- Forms the back, top and operator's side of a control cabinet on castors, above its door.
- Datum: middle of the cabinet's lower front edge; x across, y to the rear, z up.
- Two flat sides, a floor and a door frame are welded to it. Between the sides there are 577 mm; the door frame begins at y = 22.
- Back: a mounting plate with devices, 23 kg together, on four M6 spacers at x = ±235, z = 57 and 912.
- Mains inlet in the back at x = -170, z = 1020: 64 mm body, four M5 screws 60 mm square.
- Operator: a pendant, 220 x 105 mm, is laid down here. A stop button and a key switch, for 22.3 mm holes, must be in sight and reach of someone standing.
- Room, not counting fittings: 500 mm deep, 1250 mm high.
- Foam dust settles on it. 60 a year.

Back, top, panel and desk are one sheet with three bends, so no joint runs across the faces where dust lies. It is 1.52 mm DC01, laser-cut, folded, welded to its neighbours and powder-coated.

The back stands at y = 470 and is 1140 mm high, which leaves room over the mounting plate for the mains inlet. The desk lies at z = 965 and is 178 mm deep, so the 105 mm pendant rests on it without overhanging the front. Behind it the panel rises 175 mm and leans back 58 mm, 18° from upright, and faces someone who stands in front.

Stop button and key switch sit at the panel's left, at x = -215 and -105. That leaves 110 mm between their centres, enough to hit the button without touching the key.

The 23 kg on the back hang on four M6 screws through 6.6 mm holes near its edges, where the welded sides stiffen the sheet. All holes are cut flat, before folding.

The model, in build123d:

```python
"""Cabinet shell. Back, top, console and desk."""

from build123d import *

RIGHT = (1, 0, 0)
BACK = (0, 1, 0)
HANGING = (Align.CENTER, Align.CENTER, Align.MAX)


def row(pitch, count):
    return [(i - (count - 1) / 2) * pitch for i in range(count)]


def square(dx, dy, x=0, y=0):
    return [(x + a, y + b) for a in row(dx, 2) for b in row(dy, 2)]


SHEET, SHEET_R = 1.52, 1.5  # the shell's sheet, and its inside bend radius
BRACKET = 3.04  # this and the next two are thicker stock, not used in this part
WALL = 4.76
END_T = 6.35
BEND_R = {SHEET: SHEET_R, BRACKET: 3, WALL: 5, END_T: 6.5}
CLEAR = {3: 3.4, 4: 4.5, 5: 5.5, 6: 6.6, 8: 9, 10: 11, 12: 13.5, 16: 17.5}
CABINET_W, CABINET_D, CABINET_H, DESK_H, DESK_D, CONSOLE_D = 580, 470, 1140, 965, 200, 258
DOOR_D = 20
DOOR_GAP = 2
DOOR_BACK = DOOR_D + DOOR_GAP
BUTTONS, BUTTON_HOLE_D = (-215, -105), 22.3
INLET_AT, INLET_D, INLET_SCREWS = (-170, 1020), 66, square(60, 60)  # IEC 60309 inlet, 32 A, in the back wall
PANEL_H = 885
PANEL_Z = 42
PANEL_STUDS = square(470, 855, 0, PANEL_H / 2)


def facing(way, points):
    """Locations at the points, with z along `way`."""
    return [Plane(point, z_dir=way).location for point in points]


def drill(d, way, points, depth):
    """Holes into the face that looks toward `way`."""
    with Locations(*facing(way, points)):
        Cylinder(d / 2, depth, align=HANGING, mode=Mode.SUBTRACT)


def round_corners(sketch, corners, radii):
    for corner, radius in zip(corners, radii):
        fillet(sketch.vertices().sort_by_distance((*corner, 0))[0], radius)


def folded(plane, face, thick=SHEET, radii=None):
    """Section of a folded sheet. The metal lies to the left of the line through `face`; radii are inside ones."""
    points = [Vector(*point) for point in face]
    ways = [(b - a).normalized() for a, b in zip(points, points[1:])]
    lefts = [Vector(-way.Y, way.X) for way in ways]
    mitres = [lefts[0], *[(a + b) / (1 + a.dot(b)) for a, b in zip(lefts, lefts[1:])], lefts[-1]]
    other = [tuple(point + mitre * thick)[:2] for point, mitre in zip(points, mitres)]
    radii = radii or [BEND_R[thick]] * (len(face) - 2)
    outside = [a.cross(b).Z > 0 for a, b in zip(ways, ways[1:])]
    with BuildSketch(plane) as section:
        Polygon(*face, *other[::-1], align=None)
        round_corners(section, face[1:-1], [r + thick * out for r, out in zip(radii, outside)])
        round_corners(section, other[1:-1], [r + thick * (not out) for r, out in zip(radii, outside)])
    return section.sketch


CABINET_FACE = [(CABINET_D, 0), (CABINET_D, CABINET_H), (CONSOLE_D, CABINET_H), (DESK_D, DESK_H), (DOOR_BACK, DESK_H)]
CABINET_IN = CABINET_W / 2 - SHEET
CONSOLE = Plane((0, (DESK_D + CONSOLE_D) / 2, (DESK_H + CABINET_H) / 2), x_dir=RIGHT, z_dir=(0, DESK_H - CABINET_H, CONSOLE_D - DESK_D))

with BuildPart() as shell:
    extrude(folded(Plane.YZ, CABINET_FACE), amount=CABINET_IN, both=True)
    drill(BUTTON_HOLE_D, CONSOLE.z_dir, [CONSOLE.from_local_coords((x, 0, 0)) for x in BUTTONS], SHEET)
    drill(CLEAR[6], BACK, [(x, CABINET_D, PANEL_Z + z) for x, z in PANEL_STUDS], SHEET)
    drill(INLET_D, BACK, [(INLET_AT[0], CABINET_D, INLET_AT[1])], SHEET)
    drill(CLEAR[5], BACK, [(INLET_AT[0] + x, CABINET_D, INLET_AT[1] + z) for x, z in INLET_SCREWS], SHEET)

result = shell.part
```
